Hold a 2 g fibre-optic sensor over open carrier tape so that it sees whether each pocket is filled; its spot must be settable from 2 to 20 mm in front of the fixed rail's inner face, to reach the middle of the pockets in 8 to 44 mm tape. The sensor has an M3 thread, 15 mm long, under a hexagon head 5.5 mm across flats, its lens ends 24 mm below the head's seat, and it focuses 15 mm further down on the tape, which runs 1.2 mm below the rail's top. The arm is carried by an 8 mm upright post, 32 mm behind the rail's inner face, on a flat that faces upstream, 2.5 mm from the post's axis, between two shoulders 51 and 62 mm above the rail's top. An M4 x 12 screw crosses the post's axis 57 mm above the rail's top, from a second flat 3 mm downstream of the axis; 120 machines a year take one each.

The post offers its flat at 51 to 62 mm, but the sensor's head must sit 24 + 15 = 39 mm above the tape, or 38 mm above the rail's top. The arm is therefore cranked: a head on the post, a short leg down, and a beam whose upper face lies at 38 mm.

It is milled from flat 6061 bar, 6 mm thick. The head is 10.8 mm high and fits between the post's shoulders with 0.2 mm to spare. The shoulders are only 6 mm long, so they keep it level within 2 degrees, and one M4 screw through the post is enough. That tilt can move the spot by 2 mm, so the sensor is set along its slot after the screw is tight.

A slot 3.2 mm wide lets the M3 sensor slide from 2 mm behind the rail's face to 22 mm in front of it. This leaves cheeks only 1.4 mm thick, but they are 8 mm high, joined again at the tip, and carry 2 g. The crank's inner corners have a 3.5 mm radius, which a 7 mm cutter leaves.

CAD program (build123d, mm):

```python
"""Sensor arm. The origin lies on the post's axis, level with the rail's top; x runs with the tape, y toward the track, with the rail's inner face at y = 32, and z up."""

from math import acos, sin, tan
from typing import NamedTuple
from build123d import *

PX = (1, 0, 0)
PY = (0, 1, 0)
CUT = Mode.SUBTRACT
HOME = Location()
CAP = "ISO4762"
GRUB = "ISO4026"
PITCH = {3: 0.5, 4: 0.7, 5: 0.8, 6: 1, 8: 1.25, 14: 2}


def seat(at, way, across=None):
    """A frame at a point, with its z along way."""
    return Plane(at, x_dir=across or (PY if abs(way[0]) > 0.999 else Vector(PX) - Vector(way) * way[0]), z_dir=way).location


def about(middle, size):
    return middle - size / 2, middle + size / 2


class Screws(NamedTuple):
    """A set of like screws. Each seat lies under a head, with its z pointing away from the work."""
    kind: str
    d: int
    length: int
    seats: list

    def on(self, *frames):
        return self._replace(seats=[f * s for f in frames for s in self.seats])

    def pair(self, frames):
        rear = [seat((s.position.X, -s.position.Y, s.position.Z), ((w := s.z_axis.direction).X, -w.Y, w.Z)) for s in self.seats]
        return self._replace(seats=[frames[0] * s for s in rear] + [frames[1] * s for s in self.seats])

    def side(self, k):
        half = len(self.seats) // 2
        return self._replace(seats=self.seats[k * half:(k + 1) * half])


def screws(kind, d, length, way, *points):
    return Screws(kind, d, length, [seat(p, way) for p in points])


SENSOR_FLAT = 3
SENSOR_ARM_X = (-8.5, -2.5)
SENSOR_ARM_Z = (30, 38)
FIBRE_Y = 54
SENSOR_ARM_SCREW = screws(CAP, 4, 12, PX, (SENSOR_FLAT, 0, 57))


def profile(plane, corners):
    """A closed sketch through corners (u, v) or (u, v, radius)."""
    points, runs = [Vector(c[0], c[1]) for c in corners], []
    for k, (p, corner) in enumerate(zip(points, corners)):
        if len(corner) == 2:
            runs.append((p, None, p))
            continue
        a, b = (points[k - 1] - p).normalized(), (points[(k + 1) % len(points)] - p).normalized()
        half, r = acos(a.dot(b)) / 2, corner[2]
        runs.append((p + a * (r / tan(half)), p + (a + b).normalized() * (r / sin(half) - r), p + b * (r / tan(half))))
    with BuildSketch(plane) as sketch:
        with BuildLine():
            for (start, middle, end), following in zip(runs, runs[1:] + runs[:1]):
                if middle is not None:
                    ThreePointArc(start, middle, end)
                if (following[0] - end).length > 1e-6:
                    Line(end, following[0])
        make_face()
    return sketch.sketch


def oblong(u, v, r=0):
    return [(a, b, r) if r else (a, b) for a, b in ((u[0], v[0]), (u[1], v[0]), (u[1], v[1]), (u[0], v[1]))]


def prism(axis, corners, span, mode=Mode.ADD):
    """A profile extruded along "x" (corners in y, z), "y" (x, z) or "z" (x, y)."""
    low, high = sorted(span)
    plane = {"x": Plane.YZ.offset(low), "y": Plane.XZ.offset(-high), "z": Plane.XY.offset(low)}[axis]
    extrude(profile(plane, corners), amount=high - low, dir=plane.z_dir, mode=mode)


def boss(d, span, *places, mode=Mode.ADD):
    with Locations(*[p * Pos(0, 0, sum(span) / 2) for p in places or [HOME]]):
        Cylinder(d / 2, abs(span[1] - span[0]), mode=mode)


def bore(d, span, *places):
    boss(d, span, *places, mode=CUT)


def slot(x, y, width, z):
    """An upright slot between two centres along y."""
    prism("z", oblong(about(x, width), (min(y) - width / 2, max(y) + width / 2), width / 2), z, CUT)


def drilled(d, depth, *places):
    """Blind holes under the places, with the drill's point."""
    bore(d, (-depth, 0), *places)
    with Locations(*[p * Pos(0, 0, -depth) * Rot(180, 0, 0) for p in places]):
        Cone(d / 2, 0, 0.3 * d, align=(Align.CENTER, Align.CENTER, Align.MIN), mode=CUT)


def tapped(s, through=0, spare=2):
    """Tapped holes: through to that depth under the seat, or blind, spare pitches past the screw with the tap drill two more."""
    pitch, above = PITCH[s.d], 6 if s.kind == GRUB else 0
    bore(s.d, (-(through or s.length + spare * pitch), above), *s.seats)
    if not through:
        drilled(s.d - pitch, s.length + (spare + 2) * pitch, *s.seats)


low, high = SENSOR_ARM_Z
with BuildPart() as part:
    prism("x", [(-8, 51.1), (8, 51.1, 3.5), (8, low), (FIBRE_Y + 4, low), (FIBRE_Y + 4, high), (17, high, 3.5), (17, 61.9), (-8, 61.9)], SENSOR_ARM_X)
    slot(sum(SENSOR_ARM_X) / 2, (30, FIBRE_Y), 3.2, SENSOR_ARM_Z)
    tapped(SENSOR_ARM_SCREW, through=13)

result = part.part
```
